This is the lowest plate of a small quadcopter frame, and it clamps four arm roots from below. Measured from its centre, with y along the body, each root takes two M3 screws, at x 17.5, y 50 and at x 5.5, y 37.5 mm, mirrored to all four quadrants; they pull 400 N each on 7 mm washers and must locate the arm. Four more M3 screws, at x 17.5, y 98 mm, pull 250 N against 6 mm sleeves standing on the plate. A hard landing lifts one motor, 88.4 mm out on both axes, with 25 N. Propellers limit the plate to 24 mm either side of its centre line, and the wiring above its middle must be reachable from below. It flies in sun and frost, should be as light as possible, and 25 are needed a year.

Twenty-five a year pays for no tooling, so I print the plate flat in ASA, which stands sunlight. Flat printing keeps bending along the layers, and solid infill resists the twelve clamped screws.

It is 208 x 46 mm and 2.5 mm thick, which puts 6 mm of plate beyond the end screws and stays 1 mm inside the propeller limit. The eight root holes are drilled to 3.1 mm, so that the screws locate the arms. The four end holes only need to clear, at 3.4 mm.

An oval window of 28 x 62 mm opens the middle for wiring and ends short of the inner screws' washers. Two more windows save mass toward the ends. They come to a point between the roots, and leave side rails about 7 mm wide near the arms, where bending is highest, and 4.4 mm further out. All lower edges have a 0.3 mm chamfer against the first layer's bulge, which also leads the screws in.

The part in FreeCAD (millimetres):

```python
"""Bottom plate."""

import FreeCAD as App
import Part
from FreeCAD import Vector

BODY_L, BODY_W, CORNER_R = 208, 46, 4
BOTTOM_T = 2.5
POST_X = 17.5
POST_Y = 98
SPACER_Y = 50
BOLT_X, BOLT_Y = 5.5, 37.5  # the inner bolt of each arm
BOLT_HOLE = 3.4  # clears M3
ROOT_HOLE = 3.1  # drilled snug on M3, here and in the arms, so that the screws locate the arm
LEAD_IN = 0.3  # chamfer of all edges on the bed, bolt holes included
WINDOW_W, WINDOW_L = 28, 62  # oval wiring window of the bottom plate
VENT_FROM, VENT_TO, VENT_W, VENT_R = 48, 94, 38, 4  # its lightening windows, pointed between the roots
VENT_KNEE_Y, VENT_KNEE_W = 63, 32  # they narrow toward the roots, where the rails bend most
QUADRANTS = [(1, 1), (-1, -1), (-1, 1), (1, -1)]


def four(x, y):
    return [(sx * x, sy * y) for sx, sy in QUADRANTS]


POSTS = four(POST_X, POST_Y)
SPACERS = four(POST_X, SPACER_Y)
BOLTS = four(BOLT_X, BOLT_Y)


def round_upright(shape, radius):
    return shape.makeFillet(radius, [e for e in shape.Edges if e.BoundBox.ZLength > BOTTOM_T / 2])


plate = Part.makeBox(BODY_W, BODY_L, BOTTOM_T, Vector(-BODY_W / 2, -BODY_L / 2, 0))
plate = round_upright(plate, CORNER_R)

oval = Part.Ellipse(Vector(0, WINDOW_L / 2, 0), Vector(-WINDOW_W / 2, 0, 0), Vector(0, 0, 0))
window = Part.Face(Part.Wire(oval.toShape())).extrude(Vector(0, 0, BOTTOM_T))

outline = [
    Vector(0, VENT_FROM, 0),
    Vector(VENT_KNEE_W / 2, VENT_KNEE_Y, 0),
    Vector(VENT_W / 2, VENT_TO, 0),
    Vector(-VENT_W / 2, VENT_TO, 0),
    Vector(-VENT_KNEE_W / 2, VENT_KNEE_Y, 0),
]
vent = Part.Face(Part.makePolygon(outline + outline[:1])).extrude(Vector(0, 0, BOTTOM_T))
vent = round_upright(vent, VENT_R)
vents = [vent, vent.mirror(Vector(0, 0, 0), Vector(0, 1, 0))]

holes = [Part.makeCylinder(BOLT_HOLE / 2, BOTTOM_T, Vector(x, y, 0)) for x, y in POSTS]
holes += [Part.makeCylinder(ROOT_HOLE / 2, BOTTOM_T, Vector(x, y, 0)) for x, y in SPACERS + BOLTS]

plate = plate.cut([window] + vents + holes)
plate = plate.makeChamfer(LEAD_IN, [e for e in plate.Edges if e.CenterOfMass.z < 0.01])

result = plate
Part.show(result)
```
